Technicians must reach the wiring in a robot's elbow without taking off the whole cover. Design the lid for the opening.

Datum: the elbow's axis, x along the forearm, z up, y from the cover's middle seam.

- The opening lies in the top of the right cover half. It runs from x 81.4 to the cover's end at x 384, and from z 191.4 up to the seam at y 0.
- The lid carries on the cover's curved surface; its crown falls from about z 215 to 203. The cover is 3 mm thick, and the tool it is formed on is on the shelf.
- A block bonded under the lid takes two M5 cap screws, heads 8.5 across, at x 178 and 226, y 63 to the right. A key and the heads must pass from above.
- White, wipeable, no load but its own weight and a hand.
- 120 a year.

The lid has to match a surface that an existing tool already makes. So I vacuum-form a full half shell of ABS on that tool and trim away all but the strip I need. The draw is some 115 deep and nearly doubles the sheet's area, so I start from 6 mm sheet to end with a wall of about 3; a 3 mm sheet would leave only about 1.6. It costs no new tool, and curve and colour match the cover round it.

The strip starts at x 82.6 and z 192.6, which leaves 1.2 to the opening's edges: enough for trimming errors, and too narrow for a fingertip. It stops 0.6 short of the seam and ends at x 384. That makes it about 300 long.

Two 11 mm holes, drilled in a jig, let the 8.5 screw heads through to the block below. The screws therefore clamp the block, not the thin sheet, and the lid carries no screw load. The curved section and the bonded block keep the strip stiff enough to handle.

CAD program (FreeCAD, mm):

```python
"""Elbow hatch. The strip of cover above the grommet, under which the harness is reached."""

import FreeCAD as App
import Part
from FreeCAD import Vector
from math import asin, cos, dist, pi, radians, sin, tan

COUNTERBORE = {4: 9, 5: 11, 6: 11, 8: 15, 10: 20, 12: 22, 20: 36}


def smooth(rows, at):
    """The row at a station, on curves that pass through the given rows and never overshoot them."""
    k = min(max(sum(r[0] <= at for r in rows) - 1, 0), len(rows) - 2)
    step = rows[k + 1][0] - rows[k][0]
    t = (at - rows[k][0]) / step
    row = [at]
    for c in range(1, len(rows[0])):
        before, here, after = ((rows[i + 1][c] - rows[i][c]) / (rows[i + 1][0] - rows[i][0])
                               for i in (max(k - 1, 0), k, min(k + 1, len(rows) - 2)))
        p, q = (2 * r * here / (r + here) if r * here > 0 else 0 for r in (before, after))
        row.append(rows[k][c] + step * t * (p * (1 - t) ** 2 + here * t * (3 - 2 * t) + q * t * (t - 1)))
    return row


def evenly(points, count):
    """So many points at even steps along a line of points."""
    run = [0]
    for a, b in zip(points, points[1:]):
        run.append(run[-1] + dist(a, b))
    picked = []
    for k in range(count):
        s = run[-1] * k / (count - 1)
        i = min(sum(r <= s for r in run), len(run) - 1) - 1
        t = (s - run[i]) / (run[i + 1] - run[i] or 1)
        picked.append(tuple(a + (b - a) * t for a, b in zip(points[i], points[i + 1])))
    return picked


def lesser(a, b, blend):
    """The smaller of two sizes, with a round blend where they cross."""
    h = max(blend - abs(a - b), 0) / blend
    return min(a, b) - blend * h ** 3 / 6


def fade(value, start, end):
    """Rises gently from 0 at start to 1 at end."""
    t = min(max((value - start) / (end - start), 0), 1)
    return t * t * (3 - 2 * t)


WALL = 3  # of the formed covers
SEAM_GAP = 0.6  # each side of a seam
FORM_DRAFT = tan(radians(3))
OVERRUN = 12  # each half runs so far past its seam before it is trimmed

JOINT_SIDE = -114  # the flats of turret and elbow that face the upper arm
ROLL_SEAM_X = 385  # where the forearm's shells meet the elbow's

# (x, z from, z to, y from, fullness, lean) of the half that faces the upper arm
ELBOW_ROWS = (
    (-200, 8, 214, -130, 4, 0.36),
    (-130, -40, 218, -138, 4.5, 0.22),
    (-40, -117, 218, -140, 5, 0.06),
    (30, -126, 217, -140, 5, 0),
    (150, -72, 213, -136, 4.5, 0),
    (260, -4, 208, -110, 3, 0),
    (335, 15, 204, -96, 2.15, 0),
    (378, 17, 203, -93, 2, 0),
    (404, 17, 203, -93, 2, 0),
)
ELBOW_START = (36, 3, 3)  # depth, fullness across and fullness in y of the round end
RINGS, POINTS = 56, 48

HATCH_Z = 192
HATCH_SPOTS = ((178, -63), (226, -63))
HOSE_AT = (148, 82)


def closing(end):
    """Stations (depth, share of the width, share of the height) over a round end."""
    depth, across, high = end
    first = asin(0.08 ** (across / 2))
    turns = (first + (pi / 2 - first) * (k / 60) ** 2 for k in range(60))
    return [((1 - cos(t) ** (2 / across)) * depth, sin(t) ** (2 / across), sin(t) ** (2 / high)) for t in turns]


def net():
    """Sections of points on the half of the elbow's skin that faces the upper arm."""
    first, last = ELBOW_ROWS[0][0], ELBOW_ROWS[-1][0]
    low = first + ELBOW_START[0]
    stations = [(first + d, a, b) for d, a, b in closing(ELBOW_START)]
    stations += [(low + (last - low) * k / 140, 1, 1) for k in range(141)]
    sections = []
    for along, narrow, thin in stations:
        _, a0, a1, y0, n, lean = smooth(ELBOW_ROWS, along)
        half, crest = (a1 - a0) / 2 * narrow, abs(y0) * thin
        arch = []
        for k in range(121):
            c, s = cos(pi * k / 120), sin(pi * k / 120)
            r = (abs(c) ** n + abs(s) ** n) ** (1 / n)
            arch.append((c / r, crest * s / r))
        inward = FORM_DRAFT * (fade(along, first + 200, first) - fade(along, last - 200, last))
        section = []
        for share, h in [(1, -OVERRUN), *arch, (-1, -OVERRUN)]:
            off = share * (half - FORM_DRAFT * h / (1 + (h / (max(crest, 60) * (n - 1.7))) ** 2))
            # The flat toward the upper arm limits y
            section.append((along + lean * off + inward * h, -lesser(h, -JOINT_SIDE, 14), (a0 + a1) / 2 + off))
        sections.append(evenly(section, POINTS))
    lines = [evenly(line, RINGS) for line in zip(*sections)]
    return [[Vector(*point) for point in section] for section in zip(*lines)]


def sculpt(grid, inset=0):
    """The half skin as a solid, or the room that is left inside a wall of that thickness."""
    wires = []
    for i, section in enumerate(grid):
        square = (section[len(section) // 2] - section[0]).cross(section[-1] - section[0]).normalize()
        points = []
        for j, point in enumerate(section):
            onward = section[min(j + 1, len(section) - 1)] - section[max(j - 1, 0)]
            if i == 0:
                inward = Vector(square)
            elif i < len(grid) - 1:
                inward = (grid[i + 1][j] - grid[i - 1][j]).cross(onward)
            else:
                inward = square.cross(onward)
            points.append(point + inward.normalize() * inset)
        curve = Part.BSplineCurve()
        curve.interpolate(Points=points, Parameters=[float(k) for k in range(len(points))])
        wires.append(Part.Wire([curve.toShape(), Part.makeLine(points[-1], points[0])]))
    return Part.makeLoft(wires, True, False, False, 8)


# The piece of the half shell between its seam, its open end and the edges of the hatch
x0, x1 = HOSE_AT[1] + SEAM_GAP, ROLL_SEAM_X - 1
z0 = HATCH_Z + SEAM_GAP
room = Part.makeBox(x1 - x0, 200 - SEAM_GAP, 100, Vector(x0, -200, z0))

grid = net()
hatch = sculpt(grid).common(room).cut(sculpt(grid, WALL))

for x, y in HATCH_SPOTS:
    hatch = hatch.cut(Part.makeCylinder(COUNTERBORE[5] / 2, 19, Vector(x, y, HATCH_Z + 1)))

result = hatch
Part.show(result)
```
